This is the far half of a small robot arm's turret: it closes the housing and carries the free end of the shoulder. The datum is the shoulder axis where the vertical base axis crosses it. The near half ends on a plane 8.5 mm to the near side, with a 2.4 mm skirt to match. There it has conical sockets, 6.6 mm at the mouth and 5 mm at a depth of 1.5 mm, over pilots for 2.9 mm screws, 34 mm to either side and 50 mm down. Its floor, a disc of 111 mm, runs on under this half with its top 63 mm down. The shoulder servo's case, 20.5 mm wide, stands 9 mm past the plane into this half and reaches 31 mm down, its flange 38 mm. The upper arm's far face is 21.5 mm out, with a 10.5 mm bore 9 mm deep, and it swings 75° each way. The fixed base's top is 67 mm down; stay within 60 mm of the base axis. If the arm is pushed aside, the free end takes up to 200 N. The shoulder servo's lead must get out with its plug, and five leads need an anchor near the base axis. Two are made a year.

A curved shell with bosses, a pivot and a cable anchor in one piece, twice a year, suits PA12 printed from powder, without supports.

The skirt ends 63 mm down, on the near half's floor, and is 2.4 mm thick measured level, or about 2 mm square to the slope near its top. A notch 24 mm wide in the shell's top clears the servo. Over the skirt rises a 5 mm cheek, 1 mm clear of the arm. From the cheek a 10 mm stub reaches 5 mm into the arm's bore with 0.25 mm of play all round. With 200 N about 3.5 mm from its root, the stub bends at 700/98 = 7 MPa. The push lies in the cheek's own plane, where it is stiff.

Two cones on the seam enter the near half's sockets. They locate the halves and take the shear, so the screws only clamp. Their heads sit in deep counterbores.

A 12 mm hole 48 mm down passes the servo's lead with its plug. On the flank below the shoulder a small bridge, 13.5 mm wide, takes the five leads side by side, with a tunnel under it for their tie.

The model, in CadQuery:

```python
"""Turret cover."""

import math
import cadquery as cq

LINK = 125
BASE_H, SHOULDER_H = 25, 92  # the heights of the fixed base's top and of the shoulder axis above the deck it stands on
RUN = 0.25
NEAR, SEAM, FAR = -23, 7, 21.5  # a link's faces along its joint axis
CHEEK = 27.5
CHEEK_GAP = 1
NOSE = 22.5
SKIN_R = 2.5
PIVOT_D = 10
LEAD_IN = 0.5
CLEAR, HEAD_ROOM = 3.3, 6.6  # for ST2.9 tapping screws
CONE, CONE_L, SEAM_BOSS = (6.6, 5), 1.5, 9  # a cone round each shell screw locates the halves and takes the shear
HEAD_SEAT = 3
LEAD_HOLE = 9
LEAD_PITCH = 2.7
TIE_W = 2.5
SADDLE_L, SADDLE_H, SADDLE_BAR, SADDLE_ROOT = 9, 3.6, 2, 4  # the leads are tied to a saddle where a service loop begins
HORN_H = 5.5
HORN_SINK = 2
SERVO_BOSS = 11.5
HORN_TOP = SERVO_BOSS + 0.5 + HORN_H

TURRET_FOOT = BASE_H + 1 - SHOULDER_H
TURRET_FLOOR, TURRET_SEAM = 3, SEAM + HORN_SINK - HORN_TOP
BELL = (  # level sections: height, half length in x, near and far side in y, corner radius
    (TURRET_FOOT + TURRET_FLOOR, 54, -54, 54, 53.5), (-50, 53, -51, 52, 50), (-36, 49, -45, 46, 42), (-22, 40, -39.5, 36, 29), (-8, 28, -36, 27, 15), (4, 18, -34, 24, 8))
SLOT_FLOOR, TURRET_SCREWS = -25, ((-34, -50), (34, -50))
BELL_WALL = 2.4
TURRET_LEAD_Z = -48
ARM_LEADS = 5


def block(x0, x1, y0, y1, z0, z1):
    return cq.Workplane("XY", origin=(x0, y0, z0)).box(x1 - x0, y1 - y0, z1 - z0, centered=False)


def rod(d, y0, y1, *spots):
    """Rods along y, at (x, z) spots."""
    return cq.Workplane("XZ", origin=(0, y0, 0)).pushPoints(spots).circle(d / 2).extrude(y0 - y1)


def cones(spots, seam):
    """The spigots on a cover, which lies above y = seam."""
    cone = cq.Solid.makeCone(CONE[0] / 2, CONE[1] / 2, CONE_L)
    return cq.Workplane("XZ", origin=(0, seam, 0)).pushPoints(spots).eachpoint(lambda loc: cone.moved(loc), True)


def saddle(leads):
    """A bridge on the face z = 0: the leads lie on it along y, and their tie passes under it."""
    width, tunnel = leads * LEAD_PITCH, TIE_W / 2 + RUN
    return (
        cq.Workplane("XY", origin=(0, 0, -SADDLE_ROOT))
        .box(width, SADDLE_L, SADDLE_ROOT + SADDLE_H, centered=(True, True, False))
        .edges("|Z")
        .fillet(0.5)
        .cut(block(-width, width, -tunnel, tunnel, 0, SADDLE_H - SADDLE_BAR))
    )


def bell_section(z, half, near, far, corner):
    """A level rectangle with round corners."""
    flat, low, high = half - corner, near + corner, far - corner
    mid = corner * math.sqrt(0.5)
    return (
        cq.Workplane("XY", origin=(0, 0, z))
        .moveTo(half, high)
        .threePointArc((flat + mid, high + mid), (flat, far))
        .lineTo(-flat, far)
        .threePointArc((-flat - mid, high + mid), (-half, high))
        .lineTo(-half, low)
        .threePointArc((-flat - mid, low - mid), (-flat, near))
        .lineTo(flat, near)
        .threePointArc((flat + mid, low - mid), (half, low))
        .close()
        .val()
    )


def bell(inset):
    """The turret's skirt, or with inset the room inside it."""
    sections = [
        bell_section(z, half - inset, near + inset, far - inset, corner - inset)
        for z, half, near, far, corner in BELL
    ]
    return cq.Workplane(obj=cq.Solid.makeLoft(sections))


def cheek(y0, y1, radius):
    """A cheek of the turret: round over the shoulder axis, flaring into the bell."""
    flare = math.radians(10)
    slant_x, slant_z = NOSE * math.cos(flare), NOSE * math.sin(flare)
    foot_x, foot_z = slant_x + 50 * math.sin(flare), slant_z - 50 * math.cos(flare)
    return (
        cq.Workplane("XZ", origin=(0, y1, 0))
        .moveTo(slant_x, slant_z)
        .threePointArc((0, NOSE), (-slant_x, slant_z))
        .lineTo(-foot_x, foot_z)
        .lineTo(foot_x, foot_z)
        .close()
        .extrude(y1 - y0)
        .faces(">Y")
        .edges("not <Z")
        .fillet(radius)
    )


pivot_stub = (
    cq.Workplane("XZ", origin=(0, CHEEK, 0))
    .circle(PIVOT_D / 2)
    .extrude(CHEEK - (FAR - 5))
    .faces("<Y")
    .edges()
    .chamfer(LEAD_IN)
)

# under the shoulder, as near the base axis as the fork allows
turret_saddle = saddle(ARM_LEADS).rotate((0, 0, 0), (1, 0, 0), 35 - 90).translate((0, 32, -14))

turret = (
    bell(0)
    .cut(block(-LINK, LINK, NEAR - CHEEK_GAP, FAR + CHEEK_GAP, SLOT_FLOOR, LINK))
    .union(cheek(FAR + CHEEK_GAP, CHEEK, SKIN_R))
    .cut(bell(BELL_WALL).intersect(block(-LINK, LINK, -LINK, LINK, -LINK, SLOT_FLOOR - 2)))
    .union(bell(1).intersect(rod(SEAM_BOSS, -LINK, LINK, *TURRET_SCREWS)))
    .intersect(block(-LINK, LINK, TURRET_SEAM, LINK, -LINK, LINK))
    .union(cones(TURRET_SCREWS, TURRET_SEAM))
    .cut(rod(CLEAR, TURRET_SEAM - CONE_L, TURRET_SEAM + HEAD_SEAT, *TURRET_SCREWS))
    .cut(rod(HEAD_ROOM, TURRET_SEAM + HEAD_SEAT, LINK, *TURRET_SCREWS))
    .cut(block(-12, 12, TURRET_SEAM, SEAM - 3, -40, 0))
    .union(pivot_stub)
    .cut(rod(LEAD_HOLE + 3, 0, LINK, (0, TURRET_LEAD_Z)))
    .union(turret_saddle)
)

result = turret
```
